Each corner of a vacuum valve's carriage has an axle that carries both a wheel and a toggle, so 200 are needed a year. It sits in a 12 mm bore, 78 mm deep from the edge of a 25 mm plate; a 14.3 mm slot centred 50 mm in holds the toggle, and an M8 set screw reaches the bore 21 mm in. The wheel, 12.3 mm wide and free to turn on a 12 mm bronze bush, is centred 7.15 mm outside the plate's edge, with a rail 5 mm beyond its outer face; when the valve is shut, toggle and wheel each load the axle with 8.3 kN, in a vacuum baked at 150 °C.

The wheel overhangs the plate, and that sets the material. At the plate's edge the moment is 8,300 × 7.15 = 59 N·m, which on an 11.95 mm axle gives 354 MPa. Annealed 304 yields at roughly 210 MPa and would bend. I turn the axle from 17-4PH, age it to 42 HRC and grind it, which also suits the bronze bushes.

It is 85 mm long under the head, so it passes right through the toggle's slot and bears on 13 mm of plate beyond it. The toggle is thus held from both sides.

An 18 mm head keeps the wheel on. It is 2.5 mm thick and leaves 2.3 mm to the rail.

The set screw seats in a groove 8.2 mm wide and 10.5 mm across its root, which stops the axle from sliding out. The groove lies midway between plate edge and slot, where the axle bends least.

CAD program (build123d, mm):

```python
"""Axle.

z = 0 is the head's underside, 13.5 mm outside the plate's edge, and z runs into the plate.
HUB_X, LOCK_X, WHEEL_X and AXLE_HEAD_X are measured from the carriage's middle.
"""

from build123d import *

PIN = 12
PIN_PLAY = 0.05
HEAD_D = 18
HEAD_H = 2.5
AXLE_L = 85
LINK_T = 12.3
LINK_GAP = 1
WHEEL_PLAY = 0.2
HUB_X = 244
LOCK_X = 223
LOCK_ROOT = 10.5
LOCK_GROOVE = 8.2
WHEEL_X = HUB_X + LINK_GAP + LINK_T / 2
AXLE_HEAD_X = WHEEL_X + LINK_T / 2 + WHEEL_PLAY
AXLE_GRIP = AXLE_HEAD_X - LOCK_X - LOCK_GROOVE / 2
UP = (Align.CENTER, Align.CENTER, Align.MIN)
DOWN = (Align.CENTER, Align.CENTER, Align.MAX)


def tube(outer, inner, z, height):
    with BuildPart() as p:
        with BuildSketch(Plane.XY.offset(z)):
            Circle(outer / 2)
            Circle(inner / 2, mode=Mode.SUBTRACT)
        extrude(amount=height)
    return p.part


def groove(outer, inner, middle, width):
    add(tube(outer, inner, middle - width / 2, width), mode=Mode.SUBTRACT)


def rim(p, d, *heights):
    """The round edges of one diameter at the given heights."""
    return [e for e in p.edges().filter_by(GeomType.CIRCLE)
            if abs(2 * e.radius - d) < 0.001 and any(abs(e.arc_center.Z - z) < 0.001 for z in heights)]


length = AXLE_L
grip = AXLE_GRIP
root = LOCK_ROOT
width = LOCK_GROOVE

with BuildPart() as p:
    Cylinder(HEAD_D / 2, HEAD_H, align=DOWN)
    Cylinder((PIN - PIN_PLAY) / 2, length, align=UP)
    chamfer(rim(p, PIN - PIN_PLAY, length), 1)
    groove(PIN, root, grip + width / 2, width)

result = p.part
```
